The operator's side of a bench-top control box: a cover that carries the controls and lifts off the wired frame.

Datum: front left bottom corner; x right, y back, z up. The frame fills x 1.45 to 218.55 and y 2.2 to 170. It closes the floor and the back, 185 mm high, and has side flanges from the floor to z = 22, with M4 nuts at y = 25 and 120, z = 14. Modules reach z = 109 from y = 87 back.

Controls to fit:
- touch panel, opening 138 × 100 mm, frame 148 × 110 mm, 30 mm deep behind the sheet, tilted toward a standing operator;
- 22 mm stop button and a snap-in mains switch, opening 22 × 19.2 mm, both in front;
- M12 cable gland on the left at y = 145, z = 33;
- M4 earth stud on the right at y = 105, z = 45.

Mains voltage inside, firm presses outside, 60 a year.

The cover needs a sloping face for the panel and an upright front for button and switch. I fold both, with two side walls, from one sheet of 1.2 mm DC01. The sloping top is the middle of the blank, so the three bends start from it and nothing is welded.

The box is 220 × 170 mm, 137 mm high in front and 187 mm behind, which gives a slope of 16°. That clears the frame's back wall and leaves about 20 mm between the panel's rear and the modules. The front tucks between the side walls with 0.5 mm gaps.

The right wall ends 7 mm above the bottom, so that it passes the brake's ram when the last side is folded; the frame's flange closes that gap. Screw holes are 5.5 mm for M4, which takes up folding errors. All openings are laser-cut in the flat. Powder coat covers the outside, and the earth stud has its own hole.

The part in build123d (millimetres):

```python
"""Box shell."""

from math import atan2, cos, degrees, hypot, radians, sin, tan
from build123d import *

CLEAR = {3: 3.4, 4: 4.5, 5: 5.5, 6: 6.6, 8: 9, 10: 11, 12: 13.5}  # ISO 273, medium
BOX_W = 220
BOX_D = 170
BOX_FRONT = 137
BOX_BACK = 187
BOX_T = 1.2
BOX_R = 1.5
BOX_GAP = 0.5
SLOPE = degrees(atan2(BOX_BACK - BOX_FRONT, BOX_D))
SLOPE_L = hypot(BOX_BACK - BOX_FRONT, BOX_D)
PANEL_CUT = (138, 100)
PANEL_AT = (110, 84)
BUTTON_AT, BUTTON_HOLE, ROCKER_AT, ROCKER_CUT = (27, 97), 22.3, (28, 27), (22, 19.2)
SIDE_GLAND = (145, 33)
SHELL_SCREW_YS = (25, 120)
SHELL_SCREW_Z = 14
GLAND_HOLE = 12.5
SHELL_EARTH = (105, 45)
UP = (0, 0, 1)
LEFT = (-1, 0, 0)
RIGHT = (1, 0, 0)
BACK = (0, 1, 0)
LOW = (Align.CENTER, Align.CENTER, Align.MIN)
CORNER = (Align.MIN,) * 3


def polar(r, angle, centre=(0, 0)):
    return centre[0] + r * cos(radians(angle)), centre[1] + r * sin(radians(angle))


def at(point, way=UP):
    """A place whose z axis points the given way."""
    return Plane(origin=point, z_dir=way).location


def bore(d, depth, way, points):
    with Locations(*[at(p, way) for p in points]):
        Cylinder(d / 2, depth, align=LOW, mode=Mode.SUBTRACT)


def block(xs, ys, zs, mode=Mode.ADD):
    with Locations((min(xs), min(ys), min(zs))):
        Box(*[max(v) - min(v) for v in (xs, ys, zs)], align=CORNER, mode=mode)


def arc(r, start, end, centre=(0, 0)):
    return Edge.make_three_point_arc(*[polar(r, a, centre) for a in (start, (start + end) / 2, end)])


def sector(inner, outer, start, end, centre=(0, 0)):
    """A piece of a ring, from the larger angle to the smaller."""
    return Face(Wire([arc(outer, end, start, centre), Edge.make_line(polar(outer, start, centre), polar(inner, start, centre)),
                      arc(inner, start, end, centre), Edge.make_line(polar(inner, end, centre), polar(outer, end, centre))]))


def outline(points, plane=Plane.XY):
    return plane * Face(Wire.make_polygon(points))


SLOPE_PLANE = Pos(0, 0, BOX_FRONT) * Rot(SLOPE, 0, 0)
FOLD = BOX_T + BOX_R
NOSE_FOLD = FOLD * tan(radians(90 - SLOPE) / 2)
WALL_LIFT = 7  # the right wall ends on the chassis' flange, so that it passes the ram of the brake


def side_wall(right):
    """A side of the shell below its fold, as (y, z)."""
    drop, lift = FOLD / cos(radians(SLOPE)), WALL_LIFT * right
    return [(0, lift), (BOX_D, lift), (BOX_D, BOX_BACK - drop), (0, BOX_FRONT - drop)]


with BuildPart() as shell:
    with Locations(SLOPE_PLANE):
        block((FOLD, BOX_W - FOLD), (NOSE_FOLD, SLOPE_L), (-BOX_T, 0))
        with Locations(PANEL_AT):
            Box(*PANEL_CUT, 10, mode=Mode.SUBTRACT)
    extrude(Plane.YZ.offset(FOLD) * sector(BOX_R, FOLD, 180, 90 + SLOPE, (FOLD, BOX_FRONT - NOSE_FOLD)), BOX_W - 2 * FOLD, dir=RIGHT)
    block((FOLD, BOX_W - FOLD), (0, BOX_T), (0, BOX_FRONT - NOSE_FOLD))
    block((BOX_T + BOX_GAP, BOX_W - BOX_T - BOX_GAP), (0, BOX_T), (0, BOX_FRONT - 2 * FOLD))
    for x, wall_x, angles in ((FOLD, 0, (180, 90)), (BOX_W - FOLD, BOX_W - BOX_T, (90, 0))):
        fold = SLOPE_PLANE * (Plane.XZ.offset(-FOLD) * sector(BOX_R, FOLD, *angles, (x, -FOLD)))
        extrude(fold, SLOPE_L - 2 * FOLD, dir=(0, *polar(1, SLOPE)))
        extrude(outline(side_wall(wall_x > 0), Plane.YZ.offset(wall_x)), BOX_T, dir=RIGHT)
    bore(CLEAR[5], BOX_W, RIGHT, [(0, y, SHELL_SCREW_Z) for y in SHELL_SCREW_YS])
    bore(GLAND_HOLE, BOX_T, RIGHT, [(0, *SIDE_GLAND)])
    bore(CLEAR[4], BOX_T, LEFT, [(BOX_W, *SHELL_EARTH)])
    bore(BUTTON_HOLE, BOX_T, BACK, [(BUTTON_AT[0], 0, BUTTON_AT[1])])
    with Locations((ROCKER_AT[0], 0, ROCKER_AT[1])):
        Box(ROCKER_CUT[0], 4, ROCKER_CUT[1], mode=Mode.SUBTRACT)

result = shell.part
```
